The tail of a bicycle's rear mudguard needs holding from the carrier above it. Take the datum at an M5 thread in the flat underside of a carrier cross member, on the bike's centre line. The mudguard has a 5.5 mm hole 45.5 mm behind and 144 mm below that point. There its outer surface slopes down and backward, 38 degrees off the vertical, and an M5 screw comes out through it from the wheel side.

The tail's share of the guard is about 0.2 kg. Allow for shaking at 10 g, which makes 20 N in any direction. Water and salt spray reach the piece all the time. Quantity: 3,000 a year.

Two flat faces at different angles and 20 N between them call for no more than a bent strip. I use 6061 flat bar, 20 × 3 mm, bought in T4, sawn, bent in that softer state, drilled, aged to T6 and powder coated. Annealed bar won't do, as ageing alone doesn't harden it.

One end lies flat under the cross member. The strip then turns straight down through 90 degrees, and a second bend of 38 degrees lays its foot along the mudguard. Both bends have a 9 mm radius on the centre line, three times the thickness, so one tool makes them and the outside doesn't crack. Each face has a 5.5 mm hole for its M5 screw, with 12 mm of strip beyond it.

The weakest place is the upper hole. A fore-and-aft load of 20 N at the foot bends it with 20 × 142 = 2,840 Nmm. Across the 14.5 mm left beside the hole that gives about 130 MPa, against 240 MPa at yield.

The part in OpenSCAD (millimetres):

```openscad
// Mudguard bracket.

$fn = 96;

WHEEL_R = 341;
REAR_MUDGUARD_R = 375;
HOOP_D = 18;
HOOP_Z = 707;
DECK_Z = HOOP_Z + HOOP_D / 2;
BRACKET_ANGLE = 142;  // a bracket carries the rear mudguard's tail
STRIP = [3, 20];
BEND_R = 9;
HOLE_D = 5.5;
PLATE_HOLE = 12;  // from the strip's start to the hole at the cross plate
BEND_Z = 32;  // from the strip's start to the first corner

function polar(r, angle) = r * [cos(angle), sin(angle)];

function arc(centre, r, from, to) =
    let (steps = ceil($fn * abs(to - from) / 360))
    [for (i = [0:steps]) centre + polar(r, from + (to - from) * i / steps)];

// The strip starts at the origin along z, with x down the bike and z to its rear.
CROSS_PLATE_X = -250;
foot_offset = polar(REAR_MUDGUARD_R + STRIP[0] / 2, BRACKET_ANGLE);
foot_x = DECK_Z - STRIP[0] / 2 - (WHEEL_R + foot_offset[1]);
foot_z = CROSS_PLATE_X + PLATE_HOLE - foot_offset[0];

slope = 180 - BRACKET_ANGLE;
way = polar(1, slope);
corner_x = foot_x - (foot_z - BEND_Z) * way[0] / way[1];
setback = BEND_R * tan(slope / 2);

module strip() {
    half = STRIP[0] / 2;
    bend_1 = [BEND_R, BEND_Z - BEND_R];
    bend_2 = [corner_x - setback, BEND_Z + BEND_R];
    end = [foot_x, foot_z] + 12 * way;
    across = half * [-way[1], way[0]];

    rotate([90, 0, 0])
        linear_extrude(STRIP[1], center = true)
            polygon(concat(
                [[-half, 0]],
                arc(bend_1, BEND_R + half, 180, 90),
                arc(bend_2, BEND_R - half, -90, slope - 90),
                [end + across, end - across],
                arc(bend_2, BEND_R + half, slope - 90, -90),
                arc(bend_1, BEND_R - half, 90, 180),
                [[half, 0]]
            ));
}

module hole() {
    cylinder(d = HOLE_D, h = 2 * STRIP[0], center = true);
}

difference() {
    strip();

    // plate hole
    translate([0, 0, PLATE_HOLE])
        rotate([0, 90, 0])
            hole();

    // foot hole
    translate([foot_x, 0, foot_z])
        rotate([0, -slope, 0])
            hole();
}
```
